Twelve of these go in every model glider, 240,000 a year, so keep it tiny and simple. It is the moving half of a control-surface hinge, buried in light foam.

Measure from the pin's axis, with y going back into the moving surface. The pin is steel, 1.5 mm in diameter, and fixed in a fork whose slot is 2.2 mm wide and 3 mm deep from the axis. The foam's face from which the part is inserted is at least 3.3 mm from the axis. On one surface a stiffening strip crosses at y = 10.6. The surface swings up to 25° each way. In a 20 m/s dive the worst hinge sees about 6 N trying to pull the part out of the foam. Free play at the pin should be no more than 0.1 mm. Expect damp grass and no lubrication.

Nylon runs dry on a steel pin, and injection moulding is the obvious route at 240,000 pieces. I use PA6.

Foam is the weak partner, so the leaf ends in a crossbar 10 mm long and 2 mm wide. The pull bears on the bar's two wings, 8 × 3 = 24 mm², giving 0.25 MPa before the glued sides take their share. Pull-out still needs a test. The bar ends 10.5 mm behind the pin, just short of the strip.

The leaf is 2 mm thick, leaving 0.1 mm each side in the fork, and 3 mm deep, so it sinks below the foam's face. The eye is 4 mm across with a 1.55 ± 0.03 mm hole, which gives 0.02 to 0.08 mm of play. A 1.6 mm hole would spend the whole 0.1 mm of allowed play and leave nothing for moulding scatter, so about half the parts would be too loose. Beside the hole 4.9 mm² remains, stressed to little over 1 MPa.

The leaf's flat top passes through the pin's axis and serves as the mould's parting plane. One side pin forms the hole.

CAD program (FreeCAD, mm):

```python
"""Hinge tongue."""

import FreeCAD as App
import Part
from FreeCAD import Vector

HINGE_PIN = 1.5
HINGE_EYE = 2
HINGE_LEAF = 2
HINGE_DEEP = 3
HINGE_BAR = 10
HINGE_AFT = 9.5
HINGE_PLAY = 0.05  # the hole is held to ± 0.03, so the play stays under 0.1


def across_x(x=0.0, y=0.0, z=0.0):
    """A place whose z points along +x."""
    return App.Placement(Vector(x, y, z), App.Rotation(Vector(0, 1, 0), 90))


half = HINGE_LEAF / 2
bar = Part.makeBox(HINGE_BAR, HINGE_LEAF, HINGE_DEEP, Vector(-HINGE_BAR / 2, HINGE_AFT - half, -HINGE_DEEP))
leaf = Part.makeBox(HINGE_LEAF, HINGE_AFT, HINGE_DEEP, Vector(-half, 0, -HINGE_DEEP))

eye = Part.makeCylinder(HINGE_EYE, HINGE_LEAF, Vector(0, 0, -half))
eye = eye.transformed(across_x().toMatrix())
hole = Part.makeCylinder((HINGE_PIN + HINGE_PLAY) / 2, HINGE_LEAF, Vector(0, 0, -half))
hole = hole.transformed(across_x().toMatrix())

tongue = bar.multiFuse([leaf, eye]).removeSplitter()
tongue = tongue.cut(hole)

result = tongue
Part.show(result)
```
